Design a small lever that multiplies spring force in a brake. Each product has eight, so 1,200 a year.

Datum: the brake's pressure plate is z = 0, and the lock's axis is x = 0, 7 mm to the side of the lever's middle plane. The lever's nose presses the plate near x = -9.7. Its fulcrum bears up against a hard flat land at z = 3.6, which ends at x = -6.9. A piston's ear pulls the tail up with 110 N, on a sill at z = 2.8 near x = 9.2. The nose must give at least 8 times the pull after friction.

The pocket is 6.4 mm wide and runs from x = -11.3 to 10.9. The ear's window is 3.8 mm high. A ball of 14 mm radius, centred on the axis at z = -12.4, bulges up beneath the lever. At assembly the lever is tipped 7 degrees to enter the window. There is no room for a pivot pin, and the lock is greased.

I need more than 8 to 1 before friction, so the fulcrum goes at x = -8: arms of 17.2 and 1.7 mm give 10 to 1.

With no room for a pin, the lever rocks on three round ridges of 2.5 mm radius, at nose, fulcrum and tail. It is 5 mm wide, which leaves 0.7 mm each side. The underside rises from z = 0.75 to 3.35 to pass over the ball, and the back of the tail falls away at 7 degrees so that it can be tipped into its window.

The highest bending is beside the fulcrum: 110 N x 16 mm on a section 5 x 2.8 mm gives about 270 MPa. Nose and fulcrum each carry about 1,000 N on narrow lines, so I choose 420 stainless, hardened to 48 HRC.

The whole outline is one flat profile, milled in a single pass round, with inside corners of R1.6. Tumbling takes off the burrs.

The part in build123d (millimetres):

```python
"""Lever. It rocks on three round ridges: its nose stands on z = 0, its fulcrum bears on the lever plate's land, and its tail on the sill of the piston's ear."""

from math import radians, sqrt, tan
from build123d import *

PRESSURE_T = 1
LEVER_W = 5
LEVER_H = 3.6
LEVER_R = 2.5
RIDGE_HALF = 1.2
LEVER_NOSE, LEVER_FULCRUM, LEVER_PULL, LEVER_ENDS = -9.7, -8, 9.2, (-10.6, 10.2)  # 10 to 1 without friction
LEVER_BELLY, LEVER_KNEE, LEVER_TAIL, LEVER_SWING = (-4.5, 0.75), (5, 3.35), 1.9, 7  # cranked over the wrist's ball; the tail is free to swing so many degrees
POCKET_CORNER = 1.6
EAR_SILL = 3.8


def ridge(x, z, up, start, end):
    """Three points of a round ridge with its crest at (x, z); up is 1 or -1."""
    return [(u, z - up * (LEVER_R - sqrt(LEVER_R**2 - (u - x) ** 2))) for u in (start, x, end)]


(first, last), (knee, belly), sill = LEVER_ENDS, LEVER_KNEE, EAR_SILL - PRESSURE_T
nose = ridge(LEVER_NOSE, 0, -1, first, LEVER_NOSE + RIDGE_HALF)
tail = ridge(LEVER_PULL, sill, -1, LEVER_PULL - sqrt(LEVER_R**2 - (LEVER_R + sill - belly) ** 2), last)
fulcrum = ridge(LEVER_FULCRUM, LEVER_H, 1, LEVER_FULCRUM + RIDGE_HALF, LEVER_FULCRUM - RIDGE_HALF)
back = belly + LEVER_TAIL
with BuildPart() as lever:
    with BuildSketch(Plane.XZ) as outline:
        with BuildLine():
            ThreePointArc(*nose)
            Polyline(nose[-1], LEVER_BELLY, LEVER_KNEE, tail[0])
            ThreePointArc(*tail)
            Polyline(tail[-1], (last, back - (last - knee) * tan(radians(LEVER_SWING))), (knee, back), fulcrum[0])
            ThreePointArc(*fulcrum)
            Polyline(fulcrum[-1], (first, fulcrum[-1][1]), nose[0])
        make_face()
        fillet([outline.vertices().sort_by_distance(root)[0] for root in (nose[-1], LEVER_KNEE, tail[0], fulcrum[0], fulcrum[-1])], POCKET_CORNER)
    extrude(amount=LEVER_W / 2, both=True)

result = lever.part
```
